- Top of a pool robot's lift-out filter. It carries a window, a lifting bail, its release button and two catches.
- Datum: the pump's axis; x sideways, y to the rear, z up from the soles. The body's top follows z = 252 - x²/2800 - y²/1090.
- Opening in the body: ±134 in x, ±153 in y.
- Basket rim: 219 x 252, lying 17 below the top surface.
- Window: x ±103, y -82 to 112; PC, its edge 2.5 wide and flat underneath, welded in by ultrasound.
- Bail: hubs 20 across at x = ±110 to ±130, on 4 mm pins at y 0, z 239.5. It folds forward to y = -110, 7 deep, and rises 90 degrees. A lock arc of radius 24.5 under each hub holds the filter down while the bail is folded.
- Button: 64 wide, 3 mm pin at y -116, z 230.5; tips 18 degrees.
- Catches: 36 wide, 3 mm pins at y ±138, z 222.
- Springs: two for the bail, one for the button and one for each catch, coiled round their pins; 0.9 mm wire, coils 7.9 across.
- Lift: 50 N. Sun and chlorine. 30,000 a year.

The lid lies in the sun and is seen first, so it is ASA from a polished cavity, with walls of 2.5 mm. Six slides carry the pins for the bail's and catches' holes.

Its top continues the body's curve. At both ends it runs to y = ±160, over the edge of the opening, and is only 5.5 mm deep there; elsewhere the skirt is 12 mm.

A recess 7 mm deep takes the folded bail, and a well in front of it the button. Pockets at the sides hold the bail's hubs, each with an ear for the pin and a shelf for a spring. The holes are 3.95 and 2.95 mm, so knurled 4 and 3 mm pins press in. The button's pin turns in two open cradles.

The window sits on a ledge 4 mm wide and 2 mm below the surface. Flat on flat, the two would have no energy director to start the ultrasonic melt. So a pointed bead runs all round the ledge, 0.5 mm high and 1 mm wide at its foot, under the middle of the window's edge; it melts, and the window sinks onto the ledge. A rib underneath follows the basket's rim and ends 0.1 mm above it: a gap as fine as the filter's 0.1 mm mesh, but no tight seal. Two lugs at each end carry a catch.

The part in FreeCAD (millimetres):

```python
"""Lid frame."""

import math
import FreeCAD as App
import Part
from FreeCAD import Vector

WALL = 2.5
DRAFT, CORE_DRAFT = 1, 0.6  # on walls; on pins, journals and seats
PLAY = 0.3  # wet bearings, on the diameter
CROWN_Z, CROWN_X, CROWN_Y = 252, 2800, 1090
LID = [(0, -160), (62, -158.5, 3), (71, -150.5, 3), (123, -137, 5), (131, -96, 150), (133, -20, 150)]
LID_EDGE, LID_SKIRT, LID_TONGUE_Y, RIM_DROP = 5.5, 12, 130, 17  # depths under the crown
TONGUE_RISE, DISH_Y, DISH_R = 1.2, -141, 88
WINDOW = [(0, -83, 400), (101, -75, 16), (104, 15, 600), (97, 104, 34), (0, 114, 300)]
BEAD_W, BEAD_H, BEAD_IN = 1, 0.5, 1.35  # energy director; its middle lies so far inside the window's outline
BAIL_Z, BAIL_X0, BAIL_X1, BAIL_TOP, BAIL_RECESS, BAIL_HUB_R = 239.5, 110, 130, -2, 7, 10
LOCK_OUTER_R = 24.5
BUTTON_Y = -116
BUTTON_Z = 230.5
CATCH_Y = 138
CATCH_Z = 222
CATCH_HALF = 18
SPRING_WIRE = 0.9
SPRING_R = 3.5
WELL_Z = BUTTON_Z - SPRING_R - SPRING_WIRE / 2  # floor under the button
SPRING_REST_Z, SPRING_SHELF_Z = (BAIL_Z + s * (SPRING_R + SPRING_WIRE / 2) for s in (1, -1))
SPRING_GUIDE_X = 7
BASKET_X = (92, 109.5)
BASKET_REAR = (112, 126)
SIDE = App.Placement(Vector(0, 0, 0), App.Rotation(Vector(1, 1, 1), 120))  # sketches (y, z) at x


def slope(degrees):
    return math.tan(math.radians(degrees))


def rect(x0, x1, y0, y1):
    return [(x0, y0), (x1, y0), (x1, y1), (x0, y1)]


def whole(half):
    """An outline from its half at +x."""
    return [*half, *[(-p[0], *p[1:]) for p in reversed(half) if p[0]]]


def outline(points, z=0, radius=0, grow=0):
    """A closed outline through corners (u, v) or (u, v, radius), grown all round."""
    spots = [Vector(p[0], p[1], z) for p in points]
    hand = math.copysign(1, sum(a.cross(b).z for a, b in zip(spots, spots[1:] + spots[:1])))
    corners = []
    for k, spot in enumerate(spots):
        come = (spot - spots[k - 1]).normalize()
        go = (spots[(k + 1) % len(spots)] - spot).normalize()
        spot = spot + (come + go).cross(Vector(0, 0, hand)) * (grow / (1 + come.dot(go)))
        r = points[k][2] if len(points[k]) > 2 else radius
        bend = math.acos(max(-1, min(1, come.dot(go))))
        if r and bend > 1e-4:
            r = max(r + grow * hand * math.copysign(1, come.cross(go).z), 0.3)
            leg = r * math.tan(bend / 2)
            middle = spot + (go - come).normalize() * (r / math.cos(bend / 2) - r)
            corners.append([spot - come * leg, middle, spot + go * leg])
        else:
            corners.append([spot])
    edges = []
    for corner, following in zip(corners, corners[1:] + corners[:1]):
        if len(corner) > 1:
            edges.append(Part.Arc(*corner).toShape())
        edges.append(Part.LineSegment(corner[-1], following[0]).toShape())
    return Part.Wire(edges)


def pad(points, z0, z1, radius=0, draft=DRAFT, grow=0, on=None):
    """An outline extruded from z0 to z1; it narrows toward z1 by its draft."""
    base = outline(points, z0, radius, grow)
    if draft:
        end = outline(points, z1, radius, grow - abs(z1 - z0) * slope(draft))
        solid = Part.makeLoft([base, end], True, True)
    else:
        solid = Part.Face(base).extrude(Vector(0, 0, z1 - z0))
    return solid.transformed(on.toMatrix()) if on else solid


def hole(d, x0, x1, y, z):
    return Part.makeCylinder(d / 2, x1 - x0, Vector(x0, y, z), Vector(1, 0, 0))


def rib(a, b, z0, z1, thick=1.8, draft=0.5):
    """A rib from a to b, so thick at its root z0."""
    side = Vector(b[1] - a[1], a[0] - b[0], 0).normalize() * (thick / 2)
    return pad([(p[0] + s * side.x, p[1] + s * side.y) for p, s in ((a, 1), (b, 1), (b, -1), (a, -1))], z0, z1, draft=draft)


def box(x0, x1, y0, y1, z0, z1):
    return Part.makeBox(abs(x1 - x0), abs(y1 - y0), abs(z1 - z0), Vector(min(x0, x1), min(y0, y1), min(z0, z1)))


def pair(shape, normal=Vector(1, 0, 0)):
    return [shape, shape.mirror(Vector(0, 0, 0), normal)]


def layer(top, bottom=150):
    """All that lies between two depths under the crown."""
    reach = 230
    surface = Part.BezierSurface()
    surface.increase(2, 2)
    for i in (-1, 0, 1):
        for j in (-1, 0, 1):
            drop = reach ** 2 * ((1 if i else -1) / CROWN_X + (1 if j else -1) / CROWN_Y)
            surface.setPole(i + 2, j + 2, Vector(i * reach, j * reach, CROWN_Z - top - drop))
    return surface.toShape().extrude(Vector(0, 0, top - bottom))


def lid_outline():
    return whole([*LID, *[(x, -y, *r) for x, y, *r in reversed(LID)]])


def bail_recess(grow):
    """Where the folded bail lies in the lid, in plan."""
    outer = [(0, -115.5, 500), (145, -95.5), (145, BAIL_HUB_R + 0.3)]
    inner = [(BAIL_X0 - 0.5, BAIL_HUB_R + 0.3), (BAIL_X0 - 0.5, -78.5, 11.5), (0, -88, 500)]
    return pad(whole(outer + inner), 200, 270, draft=-DRAFT, grow=grow - 0.6)


def button_well(grow):
    return pad([(-29, -129), (29, -129), (34.5, -110), (-34.5, -110)], 260, WELL_Z - grow, 4, grow=grow + 0.3)


def lid_body(inset):
    """The lid with a raised tongue at either end, the recess for the bail and the well for the button."""
    crown = layer(inset)
    if not inset:
        tongue = pad(whole([(59, -170), (76, -100)]), 210, 250, draft=8, grow=3).common(layer(-TONGUE_RISE, 5))
        tongues = pair(tongue, Vector(0, 1, 0))
        # a shallow dish in front of the button
        dish = Part.makeCone(DISH_R, DISH_R + 30 * slope(30), 30, Vector(0, DISH_Y + DISH_R + 5, 225))
        tongues[0] = tongues[0].cut(dish.common(layer(-5, -0.2)))
        crown = crown.fuse(tongues)
    body = pad(lid_outline(), 205, 260, grow=0.5 - inset).common(crown)
    body = body.cut(bail_recess(inset).common(layer(-30, BAIL_RECESS + inset)))
    return body.cut(button_well(inset))


def under_lid():
    """All below the lid's edge, which is shallow where it lies over the body."""
    return [layer(LID_SKIRT), *[layer(LID_EDGE).common(box(-150, 150, s * LID_TONGUE_Y, s * 200, 150, 260)) for s in (-1, 1)]]


def basket_rim():
    return rect(-BASKET_X[1], BASKET_X[1], -BASKET_REAR[1], BASKET_REAR[1])


def lock_way():
    """Room under the lid's top for the end of the bail's lock arc."""
    return box(BAIL_X1 - 3.8, BAIL_X1 + 0.4, 0, BAIL_HUB_R + 3.5, 225, SPRING_REST_Z)


def slot(x0, x1, z):
    """A round seat for the button's pin, open toward z."""
    r = (3 + PLAY) / 2
    tip = BUTTON_Z + math.copysign(r, BUTTON_Z - z)
    a, b = Vector(x0, BUTTON_Y - r, z), Vector(x0, BUTTON_Y - r, BUTTON_Z)
    c, d = Vector(x0, BUTTON_Y + r, BUTTON_Z), Vector(x0, BUTTON_Y + r, z)
    profile = Part.Wire([
        Part.LineSegment(a, b).toShape(),
        Part.Arc(b, Vector(x0, BUTTON_Y, tip), c).toShape(),
        Part.LineSegment(c, d).toShape(),
        Part.LineSegment(d, a).toShape(),
    ])
    return Part.Face(profile).extrude(Vector(x1 - x0, 0, 0))


lid = lid_body(0).cut(lid_body(WALL))
for below in under_lid():
    lid = lid.cut(below.cut(button_well(WALL + 0.5)))
lid = lid.cut(pad(rect(-35, 35, -113, -107), 230, 250, 1, -DRAFT).common(layer(-5, BAIL_RECESS - 0.05)))  # the well opens into the bail's recess

# rib that follows the basket's rim, and ends 0.1 above it
wall = pad(basket_rim(), 250, 210, 8, 0.5, 0.1).cut(pad(basket_rim(), 251, 209, 8, -0.5, -WALL - 0.3))
lid = lid.fuse(wall.common(layer(0, RIM_DROP - 0.1)).common(lid_body(WALL - 1)))

# rebate and opening for the window
lid = lid.fuse(pad(whole(WINDOW), 220, 260, draft=0, grow=2).common(layer(1, 4.6)))
lid = lid.cut(pad(whole(WINDOW), 220, 260, draft=0, grow=0.15).common(layer(-5, 2)))
lid = lid.cut(pad(whole(WINDOW), 228, 260, draft=0, grow=-4))

# pointed bead all round the ledge, which starts the melt when the window is welded in
bead = pad(whole(WINDOW), 220, 260, draft=0, grow=BEAD_W / 2 - BEAD_IN)
bead = bead.cut(pad(whole(WINDOW), 219, 261, draft=0, grow=-BEAD_W / 2 - BEAD_IN))
bead = bead.common(layer(2 - BEAD_H, 3)).Solids[0]
crest = max(bead.Faces, key=lambda f: (f.Area > 300, f.CenterOfMass.z))
lid = lid.fuse(bead.makeChamfer(BEAD_W / 2 - 0.05, crest.Edges))

# a raised pad behind each of the bail's legs
lid = lid.fuse(pair(pad(rect(BAIL_X0, BAIL_X1, BAIL_HUB_R + 0.6, BAIL_HUB_R + 10), 243, 252, 1, 3).common(layer(BAIL_TOP, 1))))

# pockets for the bail's hubs, each with an ear, a pin hole and a shelf for the spring
pocket = box(BAIL_X0 - 0.3, BAIL_X1 + 0.4, -LOCK_OUTER_R - 2, BAIL_HUB_R + 0.3, 225, 243)
lid = lid.cut(pair(pocket.fuse(lock_way()).removeSplitter()))
shelf = [
    (-LOCK_OUTER_R - 2, 239),
    (-LOCK_OUTER_R - 1.9, SPRING_SHELF_Z),
    (-BAIL_HUB_R - 0.3, SPRING_SHELF_Z),
    (-BAIL_HUB_R - 0.3, SPRING_SHELF_Z - WALL),
    (-LOCK_OUTER_R - 4.1, SPRING_SHELF_Z - WALL),
    (-LOCK_OUTER_R - 4.2, 239),
]
lid = lid.fuse(pair(pad(shelf, BAIL_X0 - 2, BAIL_X1 - 3.8, draft=0, on=SIDE).common(layer(BAIL_RECESS + 0.5))))
ear = pad([(-17, BAIL_Z - 5.5, 3), (BAIL_HUB_R + 2, BAIL_Z - 5.5), (BAIL_HUB_R + 2, BAIL_Z + 5.8), (-17, BAIL_Z + 5.8, 7)], BAIL_X1, BAIL_X1 + 4, draft=0, on=SIDE)
lid = lid.fuse(pair(ear.common(rib((BAIL_X1 + 1.75, -20), (BAIL_X1 + 1.75, 20), BAIL_Z - 6, 250, 2.8, CORE_DRAFT))))
lid = lid.cut(pair(hole(3.95, BAIL_X0 - 5, BAIL_X1 + 5, 0, BAIL_Z)))

# the button's pin lies in two cradles, under the well's side walls
lid = lid.fuse(pair(rib((25, BUTTON_Y - 3.6), (25, BUTTON_Y + 3.6), WELL_Z - 1, BUTTON_Z + 0.5, 2.4)))
lid = lid.fuse(pair(rib((SPRING_GUIDE_X, BUTTON_Y - 2.5), (SPRING_GUIDE_X, BUTTON_Y + 2.5), WELL_Z - 1, BUTTON_Z - 1.7, 1.5)))  # these keep its spring in the middle
lid = lid.cut(pair(slot(22, 28, 234)) + pair(slot(31, 38, WELL_Z - 4)))

# lugs for the catches and a rest for each spring
lug = pad([(-CATCH_Y - 4.5, CATCH_Z - 4.5, 4), (4.5 - CATCH_Y, CATCH_Z - 4.5, 4), (6 - CATCH_Y, 233.6), (-CATCH_Y - 6, 230.8)], CATCH_HALF + 0.3, CATCH_HALF + 2.8, draft=0, on=SIDE)
lug = lug.common(rib((CATCH_HALF + 1.55, -150), (CATCH_HALF + 1.55, -125), 235, 210, 2.45, CORE_DRAFT))
lug = lug.cut(hole(2.95, 0, 30, -CATCH_Y, CATCH_Z))
rest = box(-9, 9, SPRING_R + SPRING_WIRE / 2 - CATCH_Y, SPRING_R + 2.3 - CATCH_Y, CATCH_Z + 6.5, 234.2)
lid = lid.fuse([q for p in [*pair(lug), rest] for q in pair(p, Vector(0, 1, 0))])

result = lid.removeSplitter()
Part.show(result)
```
